We need the rod that links a pipette's thumb button to the stop and piston below it, 20,000 a year. Heights are from its lower end, button up.

- Lower end: a plastic stop bush is moulded round the first 7.5 mm. It must not turn or pull off.
- Guide: at rest, a plastic ledge with a 4.25 mm hole surrounds the rod from 7.5 to 10. The rod slides 12 mm down through it.
- Upper end: a plain M3 washer sits on the rod at 89.5. Above it come the button stem's floor, 2 mm thick with a 3.25 mm hole, a flattened wave washer and an M3 locknut 3.7 mm high. Both washers are 0.5 mm thick.

The rod pushes with about 9 N. Pulling the button off for cleaning loads it with 40 N in tension. The distance from bush to washer sets the dose, so it must not drift. Steam at 121 °C.

A metal rod keeps its length where a plastic one might creep. I use 303 stainless: it turns freely and, once passivated, stands the steam. Bright bar of 4 mm already has the sliding surface, so only the ends are worked.

At the bottom, a knurl stops the moulded bush turning. The model doesn't draw it, so the drawing must call for it: on the 4.5 mm below the groove, where the bush covers it. A square groove, 3 mm in diameter and 1.6 mm long, stops it pulling off. The groove starts at 4.5, so there is plastic above and below it.

At 89.5 the rod steps down to 3 mm, and the shoulder carries the first washer. The spigot is 7.5 mm long. The stack of washers, floor and nut takes 6.7 mm, so the nut's crown grips full thread. M3 x 0.5 covers the last 5.5 mm.

The thread is the weakest section, with about 5 mm². At 40 N it sees 8 MPa. Both ends have 0.3 mm chamfers, and the whole rod is 97 mm long.

The model, in build123d:

```python
"""Plunger rod. A knurl and a groove anchor the stop bush against turning and pulling; the spigot takes the stem between two washers.
Knurl and thread are not drawn: the knurl goes below the groove, the thread on the spigot's last 5.5 mm."""

from build123d import *

LEDGE_H = 58
ROD_D = 4
ROD_GRIP = 7.5
ROD_SHOULDER_H = 140
ROD_THREAD = 3
ROD_SPIGOT_L = 7.5
ANCHOR_AT = 4.5
ANCHOR_D = 3
ANCHOR_L = 1.6
ROD_H = LEDGE_H - ROD_GRIP
ROD_L = ROD_SHOULDER_H + ROD_SPIGOT_L - ROD_H


def outline(*points, on=Plane.XZ):
    """A closed outline; on XZ it is the half section (r, z) of a round piece. A third number rounds that corner."""
    with BuildSketch(on) as sketch:
        with BuildLine():
            Polyline(*[point[:2] for point in points], close=True)
        make_face()
        for u, v, radius in (point for point in points if len(point) == 3):
            fillet(vertices().sort_by_distance((u, v))[0], radius)
    return sketch.sketch


def groove(r, start, d, long):
    """The corners of a square groove in a rod's half section."""
    return (r, start), (d / 2, start), (d / 2, start + long), (r, start + long)


r, shoulder = ROD_D / 2, ROD_L - ROD_SPIGOT_L
with BuildPart() as part:
    revolve(outline((0, 0), (r, 0), *groove(r, ANCHOR_AT, ANCHOR_D, ANCHOR_L), (r, shoulder), (ROD_THREAD / 2, shoulder), (ROD_THREAD / 2, ROD_L), (0, ROD_L)))
    rims = edges().filter_by(GeomType.CIRCLE).sort_by(Axis.Z)
    chamfer([rims[0], rims[-1]], 0.3)

result = part.part
```
